Design the open-topped case of a drone's plug-in battery.

- It holds 36 cells in two square holders, 117.4 mm wide and high, with corners of 6 mm radius. With wiring and a circuit board the pack is 83 mm deep and weighs about 2 kg.
- It is lowered into a bay 128 × 94 mm, whose corner guides centre its foot.
- A connector body of 70 × 12 mm, with corners of 1 mm radius, must show through the floor, its long side parallel to the case's, 34 mm off the centre line. Its flange, 73 × 14.6 mm, seals against the floor from inside.
- A lid closes the top for good; its tongue enters the mouth by 2 mm. The lid has the vent.
- The bay floods with salt water, and none may reach the cells.
- A hard landing presses the pack on the floor at 40 g, about 800 N.
- 400 a year.

A case that must stay watertight for good should have no seam but the lid's. It is injection-moulded in one piece, and polycarbonate lets the lid be welded on ultrasonically. At 400 a year this deep, simple box repays a tool.

The mouth is 124.4 × 91 mm outside and the case is 124 mm high, leaving 3.6 and 3 mm in the bay. Walls and floor are 2 mm. Half a degree of draft lets the core out, and the narrower foot finds the guides more easily. The draft costs about 1 mm a side, yet the room just above the floor's rounded edge is still 118.3 mm long, so the 117.4 mm holders go in.

The connector's opening is 70.2 × 12.2 mm, which leaves 0.1 mm a side for sealing compound. Outer corners have a 4 mm radius. Inside, the floor meets the walls in a 1 mm radius, half the wall: from a sharp edge there, polycarbonate can crack in a hard landing and let water in. There is room for it: the connector's flange ends 1.1 mm from the wall, and the holders' rounded corners clear it. Sharp corners in the connector's opening could start a crack in the same way; all four have the same 1 mm radius, and the connector's own rounded corners still pass. The plastic enters at the middle of the floor and flows out to all four walls.

CAD program (CadQuery, mm):

```python
"""Battery case."""

import math
import cadquery as cq

BATTERY_SIZE = (124.4, 91, 124)
CASE_WALL = 2
DRAFT = 0.5
POWER_PLUG = (70, 12)
POWER_PLUG_Y = 34
INNER_R = 1  # of the floor's inner edge and the opening's corners, where a sharp one could start a crack


def outline(x, y, z, r):
    return cq.Sketch().rect(x, y).vertices().fillet(r).moved(cq.Location((0, 0, z)))


def tub(size, z, wall=0, r=4):
    """A drafted body that is widest at its first z, or the room a wall inside it."""
    x, y = size[0] - 2 * wall, size[1] - 2 * wall
    r = max(r - wall, 1)
    lean = abs(z[1] - z[0]) * math.tan(math.radians(DRAFT))
    return (
        cq.Workplane("XY")
        .placeSketch(outline(x - 2 * lean, y - 2 * lean, z[1], r), outline(x, y, z[0], r))
        .loft(ruled=True)
    )


top = BATTERY_SIZE[2]

core = (
    tub(BATTERY_SIZE, (top + 0.5, CASE_WALL), CASE_WALL)
    .faces("<Z")
    .edges()
    .fillet(INNER_R)  # where the floor meets the walls
)

power_plug = (
    cq.Workplane("XY", origin=(0, POWER_PLUG_Y, -1))
    .rect(POWER_PLUG[0] + 0.2, POWER_PLUG[1] + 0.2)
    .extrude(4)
    .edges("|Z")
    .fillet(INNER_R)
)

result = tub(BATTERY_SIZE, (top, 0)).cut(core).cut(power_plug)
```
